A coloured collar with a tongue down the chest dresses the joint between a small robot's body and head. It also covers the top of the body's seam. Heights are from the body's lowest point, mm; −y is the front.

What it meets:
- The body, round about the vertical axis: 41.2 across at z 20.5 and about 27 across at z 37.3.
- The body's roof, with its ridge at z 37.3 along the seam, sloping down by 4° to front and rear.
- A recess in the front skin, 0.8 deep and 10.7 wide, from the roof down to a rounded tip at z 22.2. Above z 35 its sides flare, with a radius of 1.3, to 13.3 wide at the roof.
- The neck, already fitted, with 16 mm flanges that the collar must pass over from above.
- The head's chin, flat, at z 38.9.

It carries no load but rubs against a bag. Yearly need: 100,000.

The neck is in place first, so the ring has a 16.4 mm hole that drops over the 16 mm flanges with 0.2 mm a side. Its flat top is at z 38.35, which leaves 0.55 mm below the chin. The underside follows the sloping roof, so the ring is 1.0 mm thick at the seam and thicker to front and rear.

The tongue is 10.5 mm wide and ends at z 22.3. It fills the recess with 0.1 mm at the sides and stands 0.3 mm proud of the body, about 1.05 mm thick in all. Most of its edge is sunk, so a bag has little to lift.

A bond is enough for a part without load, and needs no pegs. ABS suits it, injection moulded. The sprue goes on the top face, where the chin hides its mark.

The model, in CadQuery:

```python
"""Collar."""

import math
import cadquery as cq

BOND = 0.05
BODY_R, BODY_Z, BODY_UP, BODY_FULL = 20.6, 20.5, 20, (2.45, 2.2)
ROOF_Z = 37.3
ROOF_SLOPE = 4
COLLAR_TOP, COLLAR_PROUD, COLLAR_SUNK = 38.35, 0.3, 0.8
TONGUE_HALF, TONGUE_TIP, TONGUE_TAPER, TONGUE_ROOT, TONGUE_FLARE = 5.25, 22.3, 7.5, 35, 1.4
NECK_FLANGE_D = 16


def tan(degrees):
    return math.tan(math.radians(degrees))


def oval(half, up, down, full, at=(0, 0), count=32):
    """Points round a full ellipse, from its lowest. full: 2 is an ellipse, 3 nearly a rounded square; above and below."""
    points = []
    for k in range(count):
        x, z = math.sin(2 * math.pi * k / count), -math.cos(2 * math.pi * k / count)
        reach = (abs(x) ** full[z < 0] + abs(z) ** full[z < 0]) ** (-1 / full[z < 0])
        points.append((at[0] + half * reach * x, at[1] + (up if z > 0 else down) * reach * z))
    return points


def body_outline(inset):
    return oval(BODY_R - inset, BODY_UP - inset, BODY_Z - inset, BODY_FULL, (0, BODY_Z))


def ball(inset=0):
    """The body, inset under its skin."""
    return (
        cq.Workplane("XZ")
        .spline(body_outline(inset)[:17], tangents=[(1, 0), (-1, 0)])
        .close()
        .revolve(360, (0, 0), (0, 1))
    )


def above(z, slope):
    """All over a roof whose ridge lies along the seam."""
    reach = 2 * BODY_R
    return (
        cq.Workplane("YZ")
        .polyline([
            (-reach, z - reach * tan(slope)),
            (0, z),
            (reach, z - reach * tan(slope)),
            (reach, z + reach),
            (-reach, z + reach),
        ])
        .close()
        .extrude(reach, both=True)
    )


def tongue():
    half, flare = TONGUE_HALF, TONGUE_FLARE
    return (
        cq.Workplane("XZ", origin=(0, -BODY_R / 2, 0))
        .moveTo(0, TONGUE_TIP)
        .ellipseArc(half, TONGUE_TAPER, 270, 360)
        .lineTo(half, TONGUE_ROOT)
        .radiusArc((half + flare, TONGUE_ROOT + flare), flare)
        .lineTo(half + flare, COLLAR_TOP + 1)
        .lineTo(0, COLLAR_TOP + 1)
        .mirrorY()
        .extrude(2 * BODY_R)
    )


def collar_zone():
    neck = cq.Workplane("XY", origin=(0, 0, ROOF_Z)).cylinder(6, NECK_FLANGE_D / 2 + 0.2)
    return (
        tongue()
        .cut(ball(COLLAR_SUNK - BOND))
        .union(above(ROOF_Z + BOND, ROOF_SLOPE))
        .cut(neck)  # passes over the neck's flanges
    )


def collar_skin():
    band = cq.Workplane("XY", origin=(0, 0, BODY_Z)).box(60, 60, COLLAR_TOP - BODY_Z, centered=(True, True, False))
    return ball(-COLLAR_PROUD).rotate((0, 0, 0), (0, 0, 1), 90).intersect(band)


result = collar_skin().intersect(collar_zone())
```
